A mower's nose rests on two casters that swivel freely, and this piece joins the swivel stem to the wheel. The stem is vertical and ends in a 14 mm spigot below a 22 mm collar, whose underside is 127 mm above the ground; the wheel is 110 mm in diameter and 44 mm wide, and runs on a level M8 bolt 55 mm above the ground and 35 mm behind the stem's axis, with a stack of hub and spacers 90 mm wide to be clamped. Bumps bring 250 N upward, wet clippings collect everywhere, nothing may reach further than 150 mm from the stem's axis, and the yearly need is 600.

The wheel needs support on both sides, and the parts get wet grass all season, so I bend one strip of 4 mm 304 stainless steel into a fork. It needs no coating that stones could chip, and the steel stem can be welded straight to it.

The crown lies under the stem's collar, with a 14.3 mm hole for the spigot. Its underside is at 123 mm, which leaves 13 mm over the wheel, and each leg stands 23 mm from the tread, so clippings can fall through.

The crown is 50 mm wide. A bump of 250 N bends it by 125 x 47 = 5,900 N mm, and beside the hole the section has 95 mm³, so the stress is 62 MPa. The 35 mm trail twists the crown as well, but 304 yields only above 200 MPa. The legs sweep back to the axle and keep 10 mm of metal below and behind its 8.3 mm hole.

The outline is cut flat by laser, and the shoulders are rolled to a 32 mm inside radius.

The model, in CadQuery:

```python
"""Caster fork."""

import cadquery as cq

CASTER_TRAIL = 35
CASTER_R = 55
FORK_T = 4
FORK_RADIUS = 32
FORK_W, FORK_Z, FORK_CROWN, FORK_BOSS = 90, 123, 25, 14  # inside width, underside of the crown, half its length, land round the axle
STEM_FOOT_D = 14

low, knee, top = CASTER_R - FORK_BOSS, FORK_Z - FORK_RADIUS - 5, FORK_Z + 10


def arch(width, height, radius):
    """A block standing on the fork's low end, its two upper corners rounded."""
    return (
        cq.Workplane("XY", origin=(0, 0, low))
        .box(width, 200, height, centered=(True, True, False))
        .edges("|Y and >Z")
        .fillet(radius)
    )


sheet = arch(FORK_W + 2 * FORK_T, FORK_Z + FORK_T - low, FORK_RADIUS + FORK_T).cut(
    arch(FORK_W, FORK_Z - low, FORK_RADIUS)
)

side = (
    cq.Workplane("YZ", origin=(-FORK_W, 0, 0))
    .polyline([
        (-FORK_CROWN, top),
        (-FORK_CROWN, knee),
        (CASTER_TRAIL - 10, low),
        (CASTER_TRAIL + FORK_BOSS, low),
        (CASTER_TRAIL + FORK_BOSS, CASTER_R + 10),
        (FORK_CROWN, knee),
        (FORK_CROWN, top),
    ])
    .close()
    .extrude(2 * FORK_W)
    .edges(cq.selectors.BoxSelector((-1, -FORK_CROWN - 1, knee - 1), (1, FORK_CROWN + 1, knee + 1)))
    .fillet(10)
    .edges(cq.selectors.BoxSelector((-1, 0, low - 1), (1, CASTER_TRAIL + FORK_BOSS + 1, CASTER_R + 11)))
    .fillet(12)
)

stem_hole = cq.Workplane("XY", origin=(0, 0, FORK_Z - 5)).circle(STEM_FOOT_D / 2 + 0.15).extrude(10)
axle_hole = cq.Workplane("YZ", origin=(-FORK_W, CASTER_TRAIL, CASTER_R)).circle(4.15).extrude(2 * FORK_W)

result = sheet.intersect(side).cut(stem_hole).cut(axle_hole)
```
